- Upper half of the tailplane's shell on a small UAV; 12 a year.
- Datum: the elevator's hinge line, the centreline, and the mid-plane where both skins meet.
- Span: 400 mm to each side, with a separate tip glued into each end.
- Leading edge: 125 ahead at the centre, 88 at the ends, straight between.
- Rear edge: 5 ahead, over the elevator's 7.5 mm nose radius.
- Glued to a flat-topped frame 6.9 above the mid-plane: rear spar, front spar, four ribs and a centre block.
- Four sleeves, 6 mm outside, at 57 and 83 ahead, 13 to each side. They end 8 above the mid-plane and carry the clamping of the tailplane's screws.
- Air load on the whole tailplane: 75 N. Sun and rain.

The leading edge bends at the centreline, so a single sheet can't just be rolled round it. Vacuum forming gives both halves in one piece, with no joint in the middle, where the bending is greatest. ABS 1 mm thick is enough over a frame that carries the load.

Behind a 26 mm nose the skin is flat, 8 mm above the mid-plane. It lies on rear spar, ribs and block with an even glue line of 0.09 mm, and its outside comes level with the sleeves. The screws then clamp metal and can't crush the plastic. The front spar reaches to 20 mm behind the leading edge, so its front 6 mm lie under the nose's curve. There the glue line thins to nothing, and the spar's last 0.5 mm stands up to 0.02 mm too high: break that edge with a file before gluing.

The four sleeve holes are drilled after forming, at 6.2 mm. The edges are trimmed back by 0.09 mm at the seam and at both ends, which leaves room for epoxy. The skin is painted against the sun.

CAD program (FreeCAD, mm):

```python
"""Upper tail skin."""

import math
import FreeCAD as App
import Part
from FreeCAD import Vector

THIN_BOND = 0.09
FIT = 0.1  # play a side of a sleeve in its hole
WING_LE = (246, 156)  # root, tip
WING_RISE = (31, 18.5)
UNDERSIDE = 8
SHROUD = 5
SKIN = 1
TAIL_HALF = 400
TAIL_LE = (125, 88)
TAIL_NOSE = 26
TAIL_PLUG_X = 70
TAIL_BOLTS = (26, 26)
TAIL_SLEEVE = (4.2, 6)


def corners(size, x=0, y=0):
    return [(x + i * size[0] / 2, y + j * size[1] / 2) for i in (-1, 1) for j in (-1, 1)]


def nose_curve(le, length, depth, inset=0):
    """Control points from the leading edge to where the flank is flat; depth carries the sign."""
    flank = depth - math.copysign(inset, depth)
    return [(le - inset, 0), (le - inset - 0.3, 0.7 * flank), (le - 0.35 * length - 0.4 * inset, flank), (le - length, flank)]


def trimmed(skin, span):
    """A skin that leaves room for the epoxy at its seam and its ends."""
    room = Part.makeBox(
        WING_LE[0] + 1,
        span[1] - span[0] - 2 * THIN_BOND,
        2 * WING_RISE[0] - THIN_BOND,
        Vector(0, span[0] + THIN_BOND, THIN_BOND),
    )
    return skin.common(room)


def bezier(points):
    curve = Part.BezierCurve()
    curve.setPoles(points)
    return curve.toShape()


def skin_section(y, outer, inner):
    """The section of a skin between two curves; one that ends ahead of the shroud runs on flat."""
    outer = [Vector(x, y, z) for x, z in outer]
    inner = [Vector(x, y, z) for x, z in inner]
    outer_end = Vector(SHROUD, y, outer[-1].z)
    inner_end = Vector(SHROUD, y, inner[-1].z)
    return Part.Wire([
        bezier(outer),
        Part.makeLine(outer[-1], outer_end),
        Part.makeLine(outer_end, inner_end),
        Part.makeLine(inner_end, inner[-1]),
        bezier(inner[::-1]),
        Part.makeLine(inner[0], outer[0]),
    ])


TAIL_SLEEVES = corners(TAIL_BOLTS, TAIL_PLUG_X)


def tail_le(y):
    return TAIL_LE[0] + (TAIL_LE[1] - TAIL_LE[0]) * abs(y) / TAIL_HALF


def curve(y, inset):
    return nose_curve(tail_le(y), TAIL_NOSE, UNDERSIDE, inset)


sections = [skin_section(y, curve(y, 0), curve(y, SKIN)) for y in (-TAIL_HALF, 0, TAIL_HALF)]
skin = trimmed(Part.makeLoft(sections, True, True), (-TAIL_HALF, TAIL_HALF))
for x, y in TAIL_SLEEVES:
    skin = skin.cut(Part.makeCylinder(TAIL_SLEEVE[1] / 2 + FIT, 20, Vector(x, y, -10)))

result = skin.removeSplitter()
Part.show(result)
```
